The deck carries two oil-filled aluminium boxes in a seabed sampler. Datum: the frame's middle at ground level, x to the rear.

It lies between rails (inner faces at y ±59) and ahead of a bar at x 152. M6 screws come through the rails at x -240, -70 and 100, z 15, and reach 13 mm inside. The boxes' undersides lie at z 21. Their M5 threads are at x -214 and -50 for the first box, 32 and 138 for the second, all at y ±50.5. Screws enter from below, with 15 mm washers, and nothing may touch the ground.

Boxes, oil and payload weigh 13 kg, and recovery multiplies that by four. In cold and depth a plastic deck would shrink up to 0.5 mm more than a box, from the box's middle to a screw. Water and silt must not stay under the boxes. Seawater, 4,500 m; ten a year.

Between the boxes at z 21 and the ground there is little height, so the deck is one flat sheet: 12 mm acetal, routed, 418 x 118. Its underside lies at z 9. An M5 head and its washer take 6.2 mm of that and stay 2.8 mm off the ground.

The sheet is thick enough to take the M6 threads in its edges, with 3 mm above and below each. They are 15 mm deep and are drilled in a jig. The load is 13 x 9.81 x 4 = 510 N, or 85 N for each of six screws.

The holes for the boxes are 6.6 mm. An M5 screw can shift 0.8 mm in them, more than the 0.5 mm of shrinkage, and the large washers bridge the gap.

Five slots of 60 x 30 lie along the middle and let water and silt out. They end 20 mm short of the screw line, so the edges that carry the boxes stay whole.

The part in CadQuery (millimetres):

```python
"""Deck. x and y are the frame's; z runs from the deck's underside, 9 above the ground."""

import cadquery as cq

PITCH = {2.5: 0.45, 3: 0.5, 4: 0.7, 5: 0.8, 6: 1, 10: 1.5}
END_THREAD = 15
RAIL_IN = 59
DECK_X0 = -270
DECK_X1 = 148
DECK_T = 12
DECK_SCREWS = (-240, -70, 100)
DECK_HOLE = 6.6
BATTERY_X = -132
CONTROL_X = 95
BATTERY_FEET, CONTROL_FEET, FOOT_Y = (-82, 82), (-63, 43), 50.5
SIDES = (-1, 1)


def tapped(body, plane, points, d, depth, way):
    """Blind threads, drilled three pitches deeper."""
    body = body.copyWorkplane(plane).pushPoints(points).circle(d / 2).cutBlind(way * depth)
    drill = d - PITCH[d]
    return body.copyWorkplane(plane).pushPoints(points).circle(drill / 2).cutBlind(way * (depth + 3 * PITCH[d]))


BOX_FEET = [(at + x, s * FOOT_Y) for at, feet in ((BATTERY_X, BATTERY_FEET), (CONTROL_X, CONTROL_FEET)) for x in feet for s in SIDES]
DRAINS = [((DECK_X0 + DECK_X1) / 2 + 72 * k, 0) for k in range(-2, 3)]

deck = (
    cq.Workplane("XY")
    .box(DECK_X1 - DECK_X0, 2 * RAIL_IN, DECK_T, centered=(True, True, False))
    .translate(((DECK_X0 + DECK_X1) / 2, 0, 0))
    .edges("|Z")
    .fillet(4)
    .copyWorkplane(cq.Workplane("XY"))
    .pushPoints(DRAINS)
    .slot2D(60, 30, 90)
    .cutBlind(DECK_T)
    .copyWorkplane(cq.Workplane("XY"))
    .pushPoints(BOX_FEET)
    .circle(DECK_HOLE / 2)
    .cutBlind(DECK_T)
)

for s in SIDES:
    edge = cq.Workplane("XZ", origin=(0, s * RAIL_IN, 0))
    deck = tapped(deck, edge, [(x, DECK_T / 2) for x in DECK_SCREWS], 6, END_THREAD, s)

result = deck
```
